- Holds a small air valve, the end of a cable bundle and an earth lead in the open rear of a robot's wrist.
- Datum: centre of the wrist's flat rear face, mm.
- Wrist: opening 66 wide and 88 high; M3 threads at (0, ±49).
- Valve: 58 wide, 18 high and 12 deep, hung inside the opening between heights −42 and −24. Its two M3 threads are at (±6, −33), and it is screwed on before the plate goes in.
- Cable bundle: 9 across. It comes out of the opening on one side at height 0, crosses the plate, has to be tied there, and goes back in on the other side.
- Earth lead: ring terminal for M4, above the bundle.
- Valve mass 35 g; the wrist accelerates hard, and the bundle tugs as it twists.
- Dry, under a cover. 1,000 a year.

The loads are small, and everything lies in one plane, so a flat strip across the opening does it. I laser cut it from 2 mm DC01, tap one hole and zinc plate it. The plating keeps the surface conductive for the earth lead.

The strip is 22 mm wide and 106 long, with a screw hole at each end. Two holes near the lower end take the valve on the inner face.

At mid-height the strip narrows to 10 mm over a length of 24. The bundle needs room to bend out of the opening and back in, and the waist widens the gap on each side from 22 to 28 mm. Two 4 mm holes, 12 apart, take the cable tie.

The earth screw's M4 thread is cut straight into the sheet. It gets just under three turns, which is enough for a terminal that carries no pull.

The part in FreeCAD (millimetres):

```python
"""Valve plate."""

import FreeCAD as App
import Part
from FreeCAD import Vector

SHEET = 2
CLEARANCE = {3: 3.4, 4: 4.5, 5: 5.5, 6: 6.6, 8: 9, 10: 11}


def grid(us, vs):
    return [(u, v) for u in us for v in vs]


def oblong(u0, u1, v0, v1, r):
    box = Part.makeBox(abs(u1 - u0), abs(v1 - v0), SHEET, Vector(min(u0, u1), min(v0, v1), 0))
    return box.makeFillet(r, [e for e in box.Edges if e.BoundBox.ZLength > SHEET / 2])


def disc(d, *points):
    return [Part.makeCylinder(d / 2, SHEET, Vector(x, y, 0)) for x, y in points]


VALVE_PLATE_SCREWS = grid([0], (-49, 49))
VALVE_SCREWS, WRIST_EARTH = grid((-6, 6), [-33]), disc(4, (0, 32))

waist, tie_holes = [oblong(way * 5, way * 15, -12, 12, 2) for way in (-1, 1)], disc(4, (0, -6), (0, 6))

screw_holes = disc(CLEARANCE[3], *VALVE_PLATE_SCREWS, *VALVE_SCREWS)

result = oblong(-11, 11, -53, 53, 3).cut(waist + screw_holes + tie_holes + WRIST_EARTH)
Part.show(result)
```
